Design the cover that closes the top and back of a measuring machine's beam. Datum: the beam's middle plane, midway between the uprights, at the height of their tops.

1. The uprights stand 1,238 mm apart. They are 212 mm wide, with the front top corner cut off at 45 degrees by 23 mm. The cover should follow that outline.
2. Brackets at both uprights offer M4 threads under the top, 604 mm from the middle, 93 mm behind and 56 mm ahead of the datum.
3. The beam's back lies 104 mm behind, with M4 threads at ±185 and ±555 mm, 316 mm down.
4. An arm of the carriage travels out through the front, its top 47 mm down.
5. Cable gear inside reaches up to 15 mm below the datum, and back to 101 mm behind it. The carriage's saddle runs along inside too, 221 to 236 mm down, its rear edge 102.5 mm behind. The carriage's motor in there takes 220 V; the bridge has an earth wire.
6. A hand may press 50 N on the middle of the front edge; it may give 2 mm.
7. It comes off upward for service. Clean room; 60 a year.

Top and back in one piece save a seam over the work, and one lift opens the whole drive. The cover is 1.5 mm DC01 sheet, 1,237 mm long, bent along its length and powder-coated.

From the front, the section starts with a 19 mm lip, follows the uprights' 45 degree corner, crosses the top and drops 342 mm down the back. The lip ends 42 mm down, which leaves the carriage's arm 5 mm.

The front edge hangs free between the uprights. Lip, slope and 50 mm of the top act together as a beam 42 mm deep, with I of about 24,000 mm⁴, so 50 N in the middle lowers it some 0.4 mm. The back needs no such help. Its lowest 80 mm lie against the beam and are held there by four screws. The 262 mm above stand free, and the saddle passes 1.5 mm inside them; as a plate held along top and bottom, they give about 0.4 mm at the saddle's height under 50 N at mid-length. Their ends are free, and 50 N there gives about 1 mm where the saddle stops, 40 mm short of the end, which leaves it 0.5 mm.

Four more screws hold the top to the brackets. All holes are 5.5 mm for M4, because the distance from top to lowest screw runs round a bend and varies.

Powder coat insulates the cover from screws, brackets and beam, and a chafed motor lead could make it live. So the rear hole at +555 mm has a seat 10 mm across kept free of powder on the outside, and its screw a toothed M4 washer and no thread lock, which joins the cover to the beam. The washer has its teeth on the rim, 8 mm across; inner ones would fall into the 5.5 mm hole.

The earth wire ends on the cross member between the uprights' feet, and the beam is painted and the uprights are anodised. The bridge's designer is therefore asked to keep paint out of that screw's thread, and to leave bare the faces where one upright meets the beam and the cross member. A meter must confirm the path from cover to earth wire before the motor gets power.

The part in CadQuery (millimetres):

```python
"""Top cover."""

import math
import cadquery as cq

SHEET = 1.5
SEAM = 1
CLEARANCE = {2.5: 2.9, 3: 3.4, 4: 4.5, 5: 5.5, 6: 6.6, 8: 9}
SPAN = 1238
UPRIGHT_Z = (705, 1222)
UPRIGHT_CHAMFER = 23
BEAM_W = 208
BEAM_Z = (880, 960)
TOP_SCREW_X = (-93, 56)
UPPER_SLOT = (1158, 1180)
BEAM_FACE = BEAM_W / 2 + SHEET


def row(count, pitch):
    return [(k - (count - 1) / 2) * pitch for k in range(count)]


STRIP_SCREW_Y = row(4, 370)
COVER_TOP_SCREWS = [(x, y) for x in TOP_SCREW_X for y in row(2, SPAN - 30)]
COVER_REAR_SCREWS = [(y, BEAM_Z[0] + 26 - UPRIGHT_Z[1]) for y in STRIP_SCREW_Y]


def make_top_cover():
    lip, skirt = UPPER_SLOT[1] - UPRIGHT_Z[1], BEAM_Z[0] - UPRIGHT_Z[1]
    inner = BEAM_FACE - SHEET
    mitre = SHEET * math.tan(math.radians(22.5))

    # Corners of the bent sheet in (x, z), with their radii
    outside = [
        (BEAM_FACE, -UPRIGHT_CHAMFER, 2 * SHEET),
        (BEAM_FACE - UPRIGHT_CHAMFER, 0, 2 * SHEET),
        (-BEAM_FACE, 0, 4 + SHEET),
    ]
    inside = [
        (-inner, -SHEET, 4),
        (BEAM_FACE - UPRIGHT_CHAMFER - mitre, -SHEET, SHEET),
        (inner, -UPRIGHT_CHAMFER - mitre, SHEET),
    ]
    section = [
        (BEAM_FACE, lip),
        *[p[:2] for p in outside],
        (-BEAM_FACE, skirt),
        (-inner, skirt),
        *[p[:2] for p in inside],
        (inner, lip),
    ]
    cover = cq.Workplane("XZ").polyline(section).close().extrude((SPAN - SEAM) / 2, both=True)
    for x, z, r in outside + inside:
        cover = cover.edges("|Y").edges(cq.selectors.NearestToPointSelector((x, 0, z))).fillet(r)

    d = CLEARANCE[4] + 1
    top_holes = cq.Workplane("XY").pushPoints(COVER_TOP_SCREWS).circle(d / 2).extrude(-2 * SHEET)
    # The rear hole at y = 555 has a seat 10 across free of powder outside, for a toothed earth washer
    rear_holes = (
        cq.Workplane("YZ", origin=(-BEAM_FACE, 0, 0))
        .pushPoints(COVER_REAR_SCREWS)
        .circle(d / 2)
        .extrude(2 * SHEET)
    )
    return cover.cut(top_holes).cut(rear_holes)


result = make_top_cover()
```
